Design the cross member that ties the two beams of a crane's top frame. The beams run parallel from mast to mast. Each is a welded steel tube 80 mm wide and 120 mm high with 10 mm corner radii, and their facing sides are 340 mm apart. Two cross members stand 1,000 mm to either side of the frame's middle, level with the beams' mid-height.

If one mast leads the other while the crane brakes, the frame racks in plan. Each cross member then carries about 8 kN of shear, directed along the beams. Nothing may stand above or below the beams. The frame is welded and painted, and it works indoors. Yearly need: 24.

Racking bends the rung in plan, most at its ends: 8 kN × 170 mm = 1.4 kN m. A 60 × 100 × 4 hollow section lying with its 60 mm across takes that at about 60 MPa, far below the yield of S355.

The height of 100 mm matches the flat part of the beams' sides, which is 120 mm less two 10 mm corners. The rung thus meets flat wall over its whole height and stays 10 mm inside the beams above and below.

It is sawn square to 340 mm and welded all round at both ends. That closes the tube, so one 8 mm hole in the top wall lets the hot air out. At 24 a year a sawn tube needs no fixture beyond the frame's own welding jig.

CAD program (FreeCAD, mm):

```python
"""Top rung."""

import FreeCAD as App
import Part
from FreeCAD import Vector


class Hollow:  # EN 10219 section, outer corner radius 2 x wall
    def __init__(self, wide, high, wall):
        self.wide = wide
        self.high = high
        self.wall = wall


VENT = 8  # lets the air out of a closed tube while it is welded
TOP = Hollow(80, 120, 5)
TOP_YS = (40, 460)
TOP_GAP = TOP_YS[1] - TOP_YS[0] - TOP.wide
RUNG = Hollow(60, 100, 4)


def rounded_bar(wide, high, radius, length):
    """A bar centred on the origin along y, with its long edges rounded."""
    bar = Part.makeBox(wide, length, high, Vector(-wide / 2, -length / 2, -high / 2))
    long_edges = [e for e in bar.Edges if abs(e.CenterOfMass.y) < 1e-6]
    return bar.makeFillet(radius, long_edges)


def hollow(section, length):
    """A hollow section about the y axis; high is upright."""
    outer = rounded_bar(section.wide, section.high, 2 * section.wall, length)
    inner = rounded_bar(section.wide - 2 * section.wall, section.high - 2 * section.wall, section.wall, length)
    return outer.cut(inner)


rung = hollow(RUNG, TOP_GAP)
rung = rung.cut(Part.makeCylinder(VENT / 2, RUNG.wall, Vector(0, 0, RUNG.high / 2), Vector(0, 0, -1)))

result = rung
Part.show(result)
```
